Each track of a 390 kg carrier runs under three wheels in line; this piece holds them. Datum: the rear axle, x forward, z up.

Axles lie at (0, 0), (310, -14) and (615, 0). The last must slide 40 back and 15 forward to tension the track. The wheels are 156, 128 and 156 mm across and 22 wide at the rim. Each comes as a unit 69.4 mm long over its ends, is lifted in from below and is clamped by an M12 bolt from each side.

The chassis meets the piece in a 6 mm plate edge, 39 mm beside the wheels' middle plane, with its top at z 40, ending at x 516. Three 6 mm gussets on the piece's top, at x 30, 234 and 473, brace it to that plate, and three 6 mm ribs welded in across it, at x 135, 234 and 473, bring the outer side's load over to the chassis. The belt's guide lugs pass below, up to z -54.

Worst case, one end wheel takes 1.9 kN upward and 1.5 kN sideways at its rim. Mud, stones, rain. 200 a year.

Wheels that come from below and mud that must fall out call for a channel open downward. It is folded from 5 mm S235, 80 wide, 80 deep and 701 long, with 70 mm between the cheeks. That leaves 0.6 mm to slip a wheel unit in before the bolts draw the cheeks tight. The lower edge stays 14 mm above the guide lugs.

The wheels rise through three windows 30 mm wide, 4 mm clear of the rim on each side. Axle holes are 13 mm; the front pair are slots with 72 mm between end centres.

With the wheel fully forward, the sideways load adds 1,500 x 78 / 75 = 1,560 N to one cheek's 950. At the front window's end, 136 mm back, that is 341 N m on 6,860 mm3, or 50 MPa. The sideways push also bends each cheek with 750 x 136 / 2 = 51 N m, on 833 mm3 up to 61 MPa more.

The part in CadQuery (millimetres):

```python
"""Beam. Channel, open below, with round-ended cheeks and three windows for the wheels.
Drawn with z = 0 on the ground: the rear axle, the brief's datum, lies at x = -360, z = 108."""

import cadquery as cq

SIDES = (-1, 1)
M12_CLEAR = 13
BELT_T = 15
TREAD_H = 15
WHEEL_D = 156
ROLLER_D = 128
REAR_X, ROLLER_X, IDLER_X = -360, -50, 255
AXLE_Z, ROLLER_Z = TREAD_H + BELT_T + WHEEL_D / 2, TREAD_H + BELT_T + ROLLER_D / 2
BEAM_W, BEAM_H, BEAM_T, BEAM_TOP, BEAM_REAR, BEAM_FRONT, BEAM_END_R = 80, 80, 5, 148, -402, 299, 35
WINDOW_W, WINDOW_L, REAR_WINDOW_END, FRONT_WINDOW_END, WINDOW_CORNER_R = 30, 134, -237, 134, 10
SLOT_BACK, SLOT_AHEAD = 57, 15


def bar(width, height, r):
    """Bar along the beam, from its low edge up, with the two top edges rounded."""
    return (
        cq.Workplane("XY", origin=(rear, 0, low))
        .box(front - rear, width, height, centered=(False, True, False))
        .edges("|X and >Z")
        .fillet(r)
    )


half, low = BEAM_W / 2, BEAM_TOP - BEAM_H
rear, front = BEAM_REAR + BEAM_END_R, BEAM_FRONT - BEAM_END_R

beam = bar(BEAM_W, BEAM_H, 2 * BEAM_T).cut(bar(BEAM_W - 2 * BEAM_T, BEAM_H - BEAM_T, BEAM_T))
for side in SIDES:
    beam = beam.union(
        cq.Workplane("XZ", origin=((rear + front) / 2, side * (half - BEAM_T / 2), low + BEAM_END_R))
        .slot2D(BEAM_FRONT - BEAM_REAR, 2 * BEAM_END_R)
        .extrude(BEAM_T / 2, both=True)
    )

beam = beam.cut(
    cq.Workplane("XZ")
    .pushPoints([(REAR_X, AXLE_Z), (ROLLER_X, ROLLER_Z)])
    .circle(M12_CLEAR / 2)
    .extrude(half, both=True)
)
beam = beam.cut(
    cq.Workplane("XZ")
    .center(IDLER_X + (SLOT_AHEAD - SLOT_BACK) / 2, AXLE_Z)
    .slot2D(SLOT_BACK + SLOT_AHEAD + M12_CLEAR, M12_CLEAR)
    .extrude(half, both=True)
)

for x, length in ((ROLLER_X, WINDOW_L), (rear, 2 * (REAR_WINDOW_END - rear)), (front, 2 * (front - FRONT_WINDOW_END))):
    beam = beam.cut(cq.Workplane("XY", origin=(x, 0, BEAM_TOP)).slot2D(length, WINDOW_W).extrude(-BEAM_T))

beam = (
    beam.edges("|Z")
    .filter(
        lambda e: abs(e.Center().x - (rear + front) / 2) > (front - rear) / 2 - 0.01
        and abs(abs(e.Center().y) - WINDOW_W / 2) < 0.01
    )
    .fillet(WINDOW_CORNER_R)
)

result = beam
```
